- Cantilevers rearward from a trailer's mast and carries four cross tubes on which fence posts hang.
- Datum: the mast's rear face, at the height of the cross tubes' axes. The mast is 50.8 mm square and ends 21 mm below that height.
- Cross tubes: 21.3 mm diameter, 736 mm long, centred, at 45, 149, 253 and 357 mm behind the mast.
- A lid shuts down over them. Its sheet is 2 mm thick with its underside 27 mm up, and it must land here. A bracket under it, within 25 mm of the mast, hangs 3 mm lower; from 9 mm each side of the middle, its bolts and sides hang up to 34 mm lower. The lid's rear flange comes down 399 mm behind the mast.
- The lid has a 40 × 16 mm slot centred 349 mm back, where a 10 mm pin or a padlock must hold it shut.
- Load: 80 posts, 300 N in all; either side may be empty.
- Outdoors; 150 a year.

Uneven loading governs. With one side empty, 40 posts hang on average 177 mm off centre and twist the plate with 26 N m. At 10 mm thick and 45 mm deep, the last tube tilts about 0.25° for each g, or 1.6 mm at its end. A 5 mm plate would twist about seven and a half times as far.

So it is one 10 mm S235 plate, laser cut, with 21.6 mm holes that the tubes pass through and are welded into. The root deepens to 123 mm below the tube axes, which gives 102 mm of weld on the mast below its top.

The upper edge lies at 21 mm to clear the lid's bracket, and rises to 27 mm at the shoulders where the lid lands. Between them a 24 mm wide tab passes the slot. Its 10.6 mm hole starts 1.5 mm above the lid's sheet, so a pin holds the lid down with little rattle and still enters after powder coating.

The part in CadQuery (millimetres):

```python
"""Top spine. Origin on the mast's rear face, level with the cross tubes' axes; x points forward and y up, and the plate's thickness runs from z = 0, 5 mm off the mast's middle. The shut lid lands on its shoulders, and the tab takes the lid pin or a padlock."""

import cadquery as cq

TUBE = 50.8
RACK_PIPE = (21.3, 2)
TRAY = 2
HEAVY = 10
COATED_HOLE, WELD_PLAY = 10.6, 0.3  # laser-cut holes: for a 10 mm pin or bolt under powder coat, and round a rod that is welded in
MAST_FRONT = 330
MAST_REAR = MAST_FRONT - TUBE
TINES = 4
TINE_PITCH = 104
TINE_FRONT = 234
TINE_Z = 1531
TINE_XS = [TINE_FRONT - k * TINE_PITCH for k in range(TINES)]
LOCK_TAB_X = -70
LOCK_TAB_W = 24
HINGE_OFF = 9
LID_Z = 1515
LID_H = 36
LID_TOP = HINGE_OFF + LID_H


def outline(points, thickness):
    """A plate with a closed outline. A third number at a point rounds that corner."""
    plate = cq.Workplane("XY").polyline([p[:2] for p in points]).close().extrude(thickness)
    for x, y, r in (p for p in points if len(p) > 2):
        corner = cq.selectors.NearestToPointSelector((x, y, thickness / 2))
        plate = plate.edges("|Z").edges(corner).fillet(r)
    return plate


tab, lid = LOCK_TAB_X - MAST_REAR, LID_Z + LID_TOP - TRAY - TINE_Z
rear, half = tab - 40, LOCK_TAB_W / 2
spine = outline([(0, -123), (0, lid - 6), (tab + 42, lid - 6), (tab + 36, lid), (tab + half, lid), (tab + half, lid + 32, 10), (tab - half, lid + 32, 10),
                 (tab - half, lid), (rear, lid, 3), (rear, -4, 3), (rear + 22, -24, 5), (-100, -24, 20)], HEAVY)
spine = (
    spine.faces(">Z").workplane(origin=(0, 0, HEAVY))
    .pushPoints([(x - MAST_REAR, 0) for x in TINE_XS])
    .hole(RACK_PIPE[0] + WELD_PLAY)
)
spine = (
    spine.faces(">Z").workplane(origin=(0, 0, HEAVY))
    .pushPoints([(tab, lid + TRAY + COATED_HOLE / 2 + 1.5)])
    .hole(COATED_HOLE)
)

result = spine
```
